- Closes the upper or lower 100 mm of the opening between two steel posts under a switchgear cabinet, and comes out for cabling.
- The posts' flat faces are 640 mm apart. The posts carry up to 0.1 mm of powder.
- An M6 screw comes through each post, 14.5 mm behind the front and at the panel's mid-height. The panel holds the thread.
- Optional M6 screws run from inside the panel into the posts, 28 mm above and below.
- Each post has a backstop 26.5 mm behind the front, standing out 10 mm and reaching at least 24 mm above and below the panel's middle. The inside corner there has a 2.5 mm radius.
- Takes 300 N at mid-span without permanent bend, and IK10 blows.
- No gap may pass a 2.5 mm probe.
- Indoors; 80,000 a year.

The 300 N shove sets the section. Over 640 mm it gives 300 x 640 / 4 = 48,000 N mm. A channel of 1.5 mm DC01 with 20 mm flanges and 7 mm returns has a modulus of about 576 mm³, its rounded bends counted, so the stress is 83 MPa against a yield of 140. IK10 is to be tested.

At 639.2 x 99 mm it keeps 0.2 mm at each end, once the post's powder and its own are on.

A progressive die cuts the blank and folds the ends; the long edges follow on a brake. Each end flange has an 8.7 mm hole for a clinch nut and two 6.6 mm holes for the optional screws.

The flange's tip turns in over 48 mm and lies flat on the backstop, so the panel can't turn about its two screws. Its 2.5 mm outside bend matches the post's corner. The long flanges run on 2 mm past the face to shut the notched corners.

The part in CadQuery (millimetres):

```python
"""Panel. A lipped channel along x with its face on y = 0, closed by two end flanges."""

import math

import cadquery as cq

WIDTH, HEIGHT = 800, 200
CORNER = 80
EDGE_R = 1.5
LUG_R = 3
FIX_AT, FIX_D = 14.5, 6.6  # panel screws M6, ISO 273 medium
CAGE_PITCH = 56
STOP_AT = 26.5
PANEL_T, PANEL_R, PANEL_GAP = 1.5, 1, 1
FLANGE, RETURN, END_FLANGE = 20, 7, 23
END_GAP = 0.4  # to each post, for two coats of powder and the bends' scatter; the screw draws the rest shut
STOP_H = 48  # the end flange's turned-in tip, which leads the panel in and seats it on the post's backstop
EAR = 2  # the long flanges run on over the end bends and shut the panel's corners to IP30
SHANK_D = 8.7
HALF = HEIGHT / 2
PANEL_L, PANEL_H, PANEL_FOLD = WIDTH - 2 * (CORNER + END_GAP), HALF - PANEL_GAP, PANEL_R + PANEL_T
FACE_L, FACE_H = PANEL_L - 2 * PANEL_FOLD, PANEL_H - 2 * PANEL_FOLD
LEFT = (False, True)


def bend(y, side, width):
    """A right-angle bend at the panel's end about an upright axis, y behind the face, towards -y (side -1) or +y (side 1)."""
    c = math.sqrt(0.5)
    return (
        cq.Workplane("XY", origin=(FACE_L / 2, y, 0))
        .moveTo(PANEL_R, 0)
        .lineTo(PANEL_FOLD, 0)
        .threePointArc((PANEL_FOLD * c, side * PANEL_FOLD * c), (0, side * PANEL_FOLD))
        .lineTo(0, side * PANEL_R)
        .threePointArc((PANEL_R * c, side * PANEL_R * c), (PANEL_R, 0))
        .close()
        .extrude(width / 2, both=True)
    )


inside = (
    cq.Workplane("YZ", origin=(0, PANEL_T, 0))
    .rect(FLANGE - 2 * PANEL_T, PANEL_H - 2 * PANEL_T, centered=LEFT)
    .extrude(FACE_L / 2, both=True)
    .edges("|X")
    .fillet(PANEL_R)
)
channel = (
    cq.Workplane("YZ")
    .rect(FLANGE, PANEL_H, centered=LEFT)
    .extrude(FACE_L / 2, both=True)
    .edges("|X")
    .fillet(PANEL_FOLD)
    .cut(inside)
    .cut(cq.Workplane("XY", origin=(0, FLANGE, 0)).box(FACE_L, FLANGE, PANEL_H - 2 * RETURN))
)

# Ears
ear = cq.Workplane("XY", origin=(0, FLANGE / 2, (PANEL_H - PANEL_T) / 2)).box(
    FACE_L + 2 * EAR, FLANGE - 2 * PANEL_FOLD, PANEL_T
)
channel = channel.union(ear).union(ear.mirror("XY"))

# End flange with its stop
neck = (
    cq.Workplane("YZ", origin=(PANEL_L / 2 - PANEL_T, END_FLANGE, 0))
    .rect(STOP_AT - PANEL_FOLD - END_FLANGE, STOP_H, centered=LEFT)
    .extrude(PANEL_T)
)
tip = (
    cq.Workplane("XZ", origin=(FACE_L / 2 + PANEL_FOLD - RETURN, STOP_AT, 0))
    .rect(RETURN - PANEL_FOLD, STOP_H, centered=LEFT)
    .extrude(PANEL_T)
    .edges("|Y and <X")
    .fillet(EDGE_R)
)
end = (
    cq.Workplane("YZ", origin=(PANEL_L / 2 - PANEL_T, PANEL_FOLD, 0))
    .rect(END_FLANGE - PANEL_FOLD, FACE_H, centered=LEFT)
    .extrude(PANEL_T)
    .edges("|X and >Y")
    .fillet(LUG_R)
    .faces(">X")
    .workplane(origin=(0, FIX_AT, 0))
    .hole(SHANK_D)
    .rarray(1, CAGE_PITCH, 1, 2)
    .hole(FIX_D)
    .union(neck)
    .union(bend(PANEL_FOLD, -1, FACE_H))
    .union(bend(STOP_AT - PANEL_FOLD, 1, STOP_H))
    .union(tip)
)

result = channel.union(end).union(end.mirror("YZ"))
```
